The chassis of a small maze robot, carrying all its other parts. Datum: the floor under the axle's middle; x sideways, y rearward, z up.
- Two motors, 42 square, axle at z 24, mounting faces outward at x ±25.5. Each face has M3 holes on a 31 square, a pilot 22 across and 2 high, and a 1.5 edge chamfer. Torque 0.09 N m.
- Wheels 48 across start at x ±28.5; motor screw heads are 0.8 high.
- Posts 6 across, screwed from below with small-head countersunk M3 screws, heads 5 across, at (±25.6, -42.8) and (±30.5, 52.5).
- Glides 16 across, glued underneath at y -53 and 50.5.
- A battery stands on x -35 to 17, y 27 to 42.5.
- Underside at least 1.5 above the floor, glides excepted; width up to 80; all within 74 of the axle's middle.
- Loads: 24 N down on either rear post while the rear glide rests on the floor; 1,050 N mm bending from the front posts.
- 500 a year.

The motors' undersides are at 3 and the plate must stay 1.5 off the floor, so it can be 1.5 thick at most. I take 1.2 mm 5052-H32 aluminium, which bends well at a radius equal to its thickness.

It is laser-cut, and a flange is bent up at each side to hold a motor, which saves separate brackets. The 1.2 inside radius clears the motor's 1.5 chamfer. Each flange is 12.2 high, enough for the two lower screws, and its top edge has a scoop of 11.1 mm radius that locates the pilot. The torque puts only 90/31 = 3 N on each screw. Slots beside the flanges run in to x 23, past the start of the bend at 24.3, so the bend doesn't tear.

Those slots leave a neck 46 wide: 1,050/11 = 95 MPa, half of yield. A loaded rear post gives 24 x 30.5/8.2 = 89 MPa over the glide. The four post holes are countersunk to 5 mm so that the screws lie flush. The nose is round and the rear corners have a 7 mm radius, which keeps the farthest point at 67. Black anodising finishes it.

The part in CadQuery (millimetres):

```python
"""Base plate. z = 0 is its underside, 1.8 above the floor; x and y start under the axle's middle."""

import math
import cadquery as cq

TYRE_D = 48
AXLE_Z = TYRE_D / 2
MOTOR_S = 42
MOTOR_X = 25.5  # mounting face
MOTOR_PITCH = 31
PILOT_D = 22
BASE_Z = 1.8
BASE_T = 1.2
BASE_W = 74
BASE_REAR = 59
WHEEL_BAY = 50
NOSE_TIP_R = 2
TAIL_TIP_R = 3
TAIL_CORNER_R = 7
BEND_R = BASE_T
RELIEF_X = 23
RELIEF_R = 1.2
FLANGE_H = 12.2
FLANGE_CORNER_R = 1
CRADLE_D = PILOT_D + 0.2  # locates the motor's pilot
SCREW_HOLE_D, COUNTERSINK_D = 3.6, 5  # the screws lie flush with the underside
FLANGE_HOLE_D = 3.6  # leaves 0.3 for the motor to settle on the base or in the cradle
BEND_X = MOTOR_X - BEND_R
FLANGE_HOLES = [(side * MOTOR_PITCH / 2, AXLE_Z - MOTOR_PITCH / 2 - BASE_Z) for side in (1, -1)]  # y, and height over the underside
FRONT_SPACERS = [(side * 25.6, -42.8) for side in (1, -1)]
REAR_SPACERS = [(side * 30.5, 52.5) for side in (1, -1)]


def base_plan(reach):
    """The flat of the base, with the two tabs for the motors drawn out to x = reach."""
    plan = (
        cq.Workplane("XY")
        .moveTo(-BASE_W / 2, -WHEEL_BAY / 2)
        .threePointArc((0, -WHEEL_BAY / 2 - BASE_W / 2), (BASE_W / 2, -WHEEL_BAY / 2))
        .close()
        .extrude(BASE_T)
        .moveTo(0, 0)
        .rect(2 * RELIEF_X, WHEEL_BAY)
        .extrude(BASE_T)
        .moveTo(0, (WHEEL_BAY / 2 + BASE_REAR) / 2)
        .rect(BASE_W, BASE_REAR - WHEEL_BAY / 2)
        .extrude(BASE_T)
        .moveTo(0, 0)
        .rect(2 * reach, MOTOR_S)
        .extrude(BASE_T)
    )
    for x, y, radius in ((BASE_W / 2, -WHEEL_BAY / 2, NOSE_TIP_R), (BASE_W / 2, WHEEL_BAY / 2, TAIL_TIP_R), (BASE_W / 2, BASE_REAR, TAIL_CORNER_R),
                         (RELIEF_X, -WHEEL_BAY / 2, RELIEF_R), (RELIEF_X, WHEEL_BAY / 2, RELIEF_R),
                         (RELIEF_X, -MOTOR_S / 2, RELIEF_R), (RELIEF_X, MOTOR_S / 2, RELIEF_R)):
        plan = (
            plan.edges("|Z")
            .filter(lambda e: math.dist((abs(e.Center().x), e.Center().y), (x, y)) < 0.01)
            .fillet(radius)
        )
    return plan


def flange_face():
    """A motor flange above its bend: x across, y the height over the base's underside."""
    return (
        cq.Sketch()
        .push([(0, (BASE_T + BEND_R + FLANGE_H) / 2)])
        .rect(MOTOR_S, FLANGE_H - BASE_T - BEND_R)
        .reset()
        .vertices(">Y")
        .fillet(FLANGE_CORNER_R)
        .reset()
        .push([(0, AXLE_Z - BASE_Z)])
        .circle(CRADLE_D / 2, mode="s")
        .reset()
        .push(FLANGE_HOLES)
        .circle(FLANGE_HOLE_D / 2, mode="s")
        .reset()
    )


outer_r = BEND_R + BASE_T
diagonal = math.sqrt(0.5)
bend = (
    cq.Workplane("XZ")
    .moveTo(BEND_X, 0)
    .threePointArc((BEND_X + outer_r * diagonal, outer_r - outer_r * diagonal), (BEND_X + outer_r, outer_r))
    .lineTo(MOTOR_X, outer_r)
    .threePointArc((BEND_X + BEND_R * diagonal, outer_r - BEND_R * diagonal), (BEND_X, BASE_T))
    .close()
    .extrude(MOTOR_S / 2, both=True)
)
flange = (
    cq.Workplane("YZ", origin=(MOTOR_X, 0, 0))
    .placeSketch(flange_face())
    .extrude(BASE_T)
    .union(bend)
)

underside = cq.Workplane(cq.Plane(origin=(0, 0, 0), xDir=(1, 0, 0), normal=(0, 0, -1)))
result = (
    base_plan(BEND_X)
    .union(flange)
    .union(flange.mirror("YZ"))
    .copyWorkplane(underside)
    .pushPoints([(x, -y) for x, y in FRONT_SPACERS + REAR_SPACERS])  # y runs backwards seen from below
    .cskHole(SCREW_HOLE_D, COUNTERSINK_D, 90)
)
```
